A router's fixed bed is made of planks laid side by side, and this one fills a 180 mm share of its width, with clamping slots continuing the bed's 60 mm pitch. It rests on the top edges of two plates, each 15 mm thick with centre lines 761 mm apart, which have M6 threads 60 mm either side of the plank's middle; a moving plate passes 2 mm below it, and the cutter's lowest point is 27.5 mm above the supports. The cutter works from 31 mm ahead of the front centre line to 569 mm behind it, work of up to 50 kg may stand at mid-span, and it is clamped by M8 and M10 T-bolts with heads 18 mm across and 7 high, among chips and dust; 1,200 planks are needed a year.

The section is constant and long, so I extrude it in 6063, saw it to 860 mm and anodise it. At 24 mm thick it stays 3.5 mm under the cutter's lowest point. The width is 179: the missing millimetre takes up scatter between neighbouring extrusions.

Three slots open 12 mm into chambers 24 × 13, under 4 mm lips, so the T-bolt heads slide freely. The holding screws sit in the outer slots' floors. Those are 7 mm thick, and counterbores 3.6 deep sink M6 button heads just below them, so bolts pass over.

The cells between the slots open downwards or to the edges. No chamber is closed, so the die needs no core. With I ≈ 129,000 mm⁴, 500 N at mid-span gives 500 × 761³/(48 × 69,000 × 129,000) ≈ 0.5 mm of sag, inside the 2 mm below. Slot lips are rounded 0.5, and the ends are broken 0.3 above and below, where hands meet them.

The part in build123d (millimetres):

```python
"""Wide plank. Origin in the middle of its underside, y to the rear; the front plate's centre line lies at y = -348.5."""

from build123d import *

SIDES = (-1, 1)
HIGH = (Align.CENTER, Align.CENTER, Align.MAX)
CLEAR = {3: 3.4, 4: 4.5, 5: 5.5, 6: 6.6, 8: 9}
SINK = {4: (8, 4.4), 5: (9.5, 5.4), 6: (11, 6.4)}  # counterbore: diameter, depth
BUTTON_SINK = {6: (11, 3.6), 8: (14.5, 4.6)}  # counterbores for button heads: diameter, depth
EDGE_BREAK = 0.3
CORNER_R = 0.5
PLATE = 15
Y_TRAVEL = 600
OVERTRAVEL = {"Y": 7, "X": 7, "Z": 2.5}  # from each end of the travel to the hard stop
BED_W = 480
BED_L = 860
BED_T = 24
SLOT_PITCH, SLOT_W, SLOT_ROOM, SLOT_LIP, SLOT_FLOOR = 60, 12, 24, 4, 7  # for M8 and M10 T-bolts (DIN 787 heads, 18 x 7) and flat slot nuts
UNDER_W, UNDER_ROOM, BED_WALL = 16, 28, 3.5  # the slots underneath and in the edges
WIDE_SLOTS = 3
PLANK_SEAM = 1  # between two planks, so that extrusions at their widest still lie side by side on their screws
CROSS_W = 132
FRONT_Y = -341  # inner face of the front plate
BASE_L = Y_TRAVEL + 2 * OVERTRAVEL["Y"] + CROSS_W  # between the end plates
REAR_Y = FRONT_Y + BASE_L


def at(points, z=0):
    return [(x, y, z) for x, y in points]


def mouth(places, d, size):
    """The chamfer on the rim of a hole."""
    with Locations(*places):
        Cone(d / 2 - size, d / 2 + size, 2 * size, align=HIGH, mode=Mode.SUBTRACT)


def sunk(places, size, sinks=SINK, rim=0):
    with Locations(*places):
        CounterBoreHole(CLEAR[size] / 2, sinks[size][0] / 2, sinks[size][1])
    if rim:
        mouth(places, sinks[size][0], rim)


def slot_places(slots):
    return [(k - (slots - 1) / 2) * SLOT_PITCH for k in range(slots)]


def plank_screws(slots):
    """In the outer slots, over the two end plates."""
    return [(x, y) for x in (slot_places(slots)[0], slot_places(slots)[-1]) for y in (FRONT_Y - PLATE / 2, REAR_Y + PLATE / 2)]


def plank_section(slots):
    width = slots * SLOT_PITCH - PLANK_SEAM
    with BuildSketch() as section:
        Rectangle(width, BED_T, align=(Align.CENTER, Align.MIN))
        with Locations(*[(x, SLOT_FLOOR) for x in slot_places(slots)]):
            Rectangle(SLOT_W, BED_T, align=(Align.CENTER, Align.MIN), mode=Mode.SUBTRACT)
            RectangleRounded(SLOT_ROOM, BED_T - SLOT_FLOOR - SLOT_LIP, 2, align=(Align.CENTER, Align.MIN), mode=Mode.SUBTRACT)
        with Locations(*[(x, BED_T / 2) for x in slot_places(slots + 1)]):
            RectangleRounded(UNDER_ROOM, BED_T - 2 * BED_WALL, 2, mode=Mode.SUBTRACT)
        with Locations(*[(x, 0) for x in slot_places(slots - 1)]):
            Rectangle(UNDER_W, BED_T, mode=Mode.SUBTRACT)
        lips = [side * SLOT_W / 2 + x for x in slot_places(slots) for side in SIDES]
        lips += [side * UNDER_W / 2 + x for x in slot_places(slots - 1) for side in SIDES] + [side * width / 2 for side in SIDES]
        fillet([v for v in section.vertices() if round(v.X, 2) in lips], CORNER_R)
    return section.sketch


slots = WIDE_SLOTS

with BuildPart() as piece:
    extrude(Plane.XZ * plank_section(slots), amount=BED_L / 2, both=True)
    with BuildSketch(Plane.YZ) as length:  # the ends are broken above and below
        Rectangle(BED_L, BED_T, align=(Align.CENTER, Align.MIN))
        chamfer(length.vertices(), EDGE_BREAK)
    extrude(amount=BED_W, both=True, mode=Mode.INTERSECT)
    sunk(at(plank_screws(slots), SLOT_FLOOR), 6, BUTTON_SINK)  # the heads lie under the floor, and T-bolts slide over them

result = piece.part
```
